We need a block for the outer end of a quadcopter's arm, a laminate tube 18 mm square outside and 16 mm inside. It closes the tube against rain, backs the motor's bolts and gives the landing leg something to screw into. Measure everything inward from the tube's end.

- Two M3 motor bolts pass vertically right through, at 10.1 and 35.1 mm. They must not crush the tube.
- Two M3 leg screws come up through 3.6 mm holes in the tube's underside, at 58.5 and 88 mm, and reach about 4 mm into the block. In a skidding landing the first one pulls with up to 710 N.
- Motor leads leave by a slot in the tube's top, from 78 to 106 mm. Keep the tube's upper half free there.

The block goes in from the end and stays for good. It must be light, as it sits at the arm's tip. Yearly need: 400.

One piece has three jobs at different depths in the tube, so I print it in PA12 and bond it in. The body is 15.6 mm square, which leaves 0.2 mm all round for adhesive. A 19 mm square cap, 2 mm thick, closes the end.

Solid nylon would be dead weight. I keep 1.2 mm plates at top and bottom, a 1.6 mm middle web and a 9 mm column round each motor bolt, so the squeeze passes through the columns and not the tube's walls.

A tail 8.6 mm wide and 7 mm high runs inward along the tube's floor to the leg screws. Its top stays 0.8 mm below the tube's axis, clear of the leads. It holds 4 mm brass inserts, set from below. They are wider than the tube's 3.6 mm holes, so the wall helps to keep them in. Whether they hold 710 N is to be tested.

The model, in build123d:

```python
"""End block. Closes the tube, backs the motor bolts, and its tail holds the leg bracket's inserts. x counts from the frame's centre."""

import math
from build123d import *

ROTOR_PITCH = 480
ROTOR_R = ROTOR_PITCH / math.sqrt(2)
ARM = 18
ARM_WALL = 1
ARM_TIP = 362
PLUG, PLUG_FLANGE, PLUG_WEB, PLUG_HOLE = ARM - 2 * ARM_WALL - 0.4, 1.2, 7, 3.8  # what is bonded into the tube, with a 0.2 bond line
INSERT_D = 4
LEG_R = 293
KNOB_R, BRACKET_SCREW_R = LEG_R - 19, LEG_R + 10.5
BRACKET_SCREWS = (KNOB_R, BRACKET_SCREW_R)
MOTOR_PCD = 25
MOTOR_BOLTS = (ROTOR_R - MOTOR_PCD / 2, ROTOR_R + MOTOR_PCD / 2)
ON_BASE = (Align.CENTER, Align.CENTER, Align.MIN)
OUTWARD = (Align.MIN, Align.CENTER, Align.MIN)

start, tail_start, bulkhead = ROTOR_R - 18, KNOB_R - 5, 7
with BuildPart() as block:
    with Locations((start, 0, -PLUG / 2)):
        Box(ARM_TIP - start, PLUG, PLUG, align=OUTWARD)
    chamfer(block.edges().group_by(Axis.X)[0], 0.6)
    with BuildSketch():  # pockets on both sides
        with Locations((start, 0)):
            Rectangle(ARM_TIP - bulkhead - start, ARM, align=(Align.MIN, Align.CENTER))
            Rectangle(ARM_TIP - start, 1.6, align=(Align.MIN, Align.CENTER), mode=Mode.SUBTRACT)
        with Locations(*((r, 0) for r in MOTOR_BOLTS)):
            Circle(PLUG_WEB / 2 + 1, mode=Mode.SUBTRACT)
    extrude(amount=PLUG / 2 - PLUG_FLANGE, both=True, mode=Mode.SUBTRACT)
    with Locations((tail_start, 0, -PLUG / 2)):
        Box(MOTOR_BOLTS[0] - tail_start, 8.6, 7, align=OUTWARD)
    with BuildSketch(Plane.YZ.offset(ARM_TIP)):
        RectangleRounded(ARM + 1, ARM + 1, 1)
    extrude(amount=2)
    with BuildSketch(Plane.YZ.offset(ARM_TIP + 2)):
        Circle(3.5)
    extrude(amount=-bulkhead, mode=Mode.SUBTRACT)
    with Locations(*((r, 0) for r in MOTOR_BOLTS)):
        Hole(PLUG_HOLE / 2)
    with Locations(*((r, 0, -PLUG / 2) for r in BRACKET_SCREWS)):
        Cylinder(INSERT_D / 2, 5.8, align=ON_BASE, mode=Mode.SUBTRACT)

result = block.part
```
